Please design the ring that keeps a hand slide's lead screw from moving endways and also stops the carriage.

It sits on a plain 8 mm journal, 8 mm long, between the thread and a ball bearing. The bearing is 8 x 16 x 5, flush in its plate, and its inner ring is 10.6 across; only that ring may be touched. The end play is taken up at assembly.

The carriage comes over it with a pocket 19 across and 6 deep, and must stop on the pocket's floor. Bush flanges stand 1 mm out of the carriage's end face and must not reach the plate.

One in four serves instead as a stop on an 8 mm guide rod, 21 mm from the screw's axis and 15 mm above the slide's base.

Load: 75 N along the screw, plus the carriage run against it by hand. Four per station, 240 a year.

Length follows from the carriage. The pocket swallows 6 mm, the bush flanges need 1 and I want 1 of air, so the collar is 8 mm long. That also fills the plain journal.

It is 18 mm across, which leaves 0.5 mm all round in the pocket. Used on the guide rod, it reaches 9 mm from the rod's axis, clear of the base at 15 and of a second collar on the screw 21 mm away.

A flat 18 mm face would rub on the bearing's plate. The last 0.5 mm is therefore a nose 10.4 mm across, which meets the inner ring alone.

The bore is 8.03 mm, so the collar slides on by hand and can be pushed home to take up the play. An M4 set screw then holds it.

Turned from 303 stainless bar: it machines freely, needs no coating and gives the set screw a steel thread.

The part in CadQuery (millimetres):

```python
"""Collar."""

import cadquery as cq

LEAD = 0.4  # chamfer round the rim of the flat end
COLLAR_D, COLLAR_L, COLLAR_NOSE, COLLAR_BORE = 18, 8, (10.4, 0.5), 8.03

COLLAR_SCREW_AT = (COLLAR_L - COLLAR_NOSE[1]) / 2
bore = COLLAR_BORE
nose = COLLAR_NOSE[0]

collar = (
    cq.Workplane("XY")
    .circle(COLLAR_D / 2)
    .extrude(COLLAR_L - COLLAR_NOSE[1])
    .faces("<Z")
    .edges()
    .chamfer(LEAD)
    .faces(">Z")
    .workplane()
    .circle(nose / 2)
    .extrude(COLLAR_NOSE[1])
    .faces(">Z")
    .workplane()
    .hole(bore)
    .faces(">Z")
    .edges(cq.selectors.RadiusNthSelector(0))
    .chamfer(0.3)
)

screw_hole = cq.Workplane("YZ", origin=(0, 0, COLLAR_SCREW_AT)).circle(4 / 2).extrude(COLLAR_D / 2)

result = collar.cut(screw_hole)
```
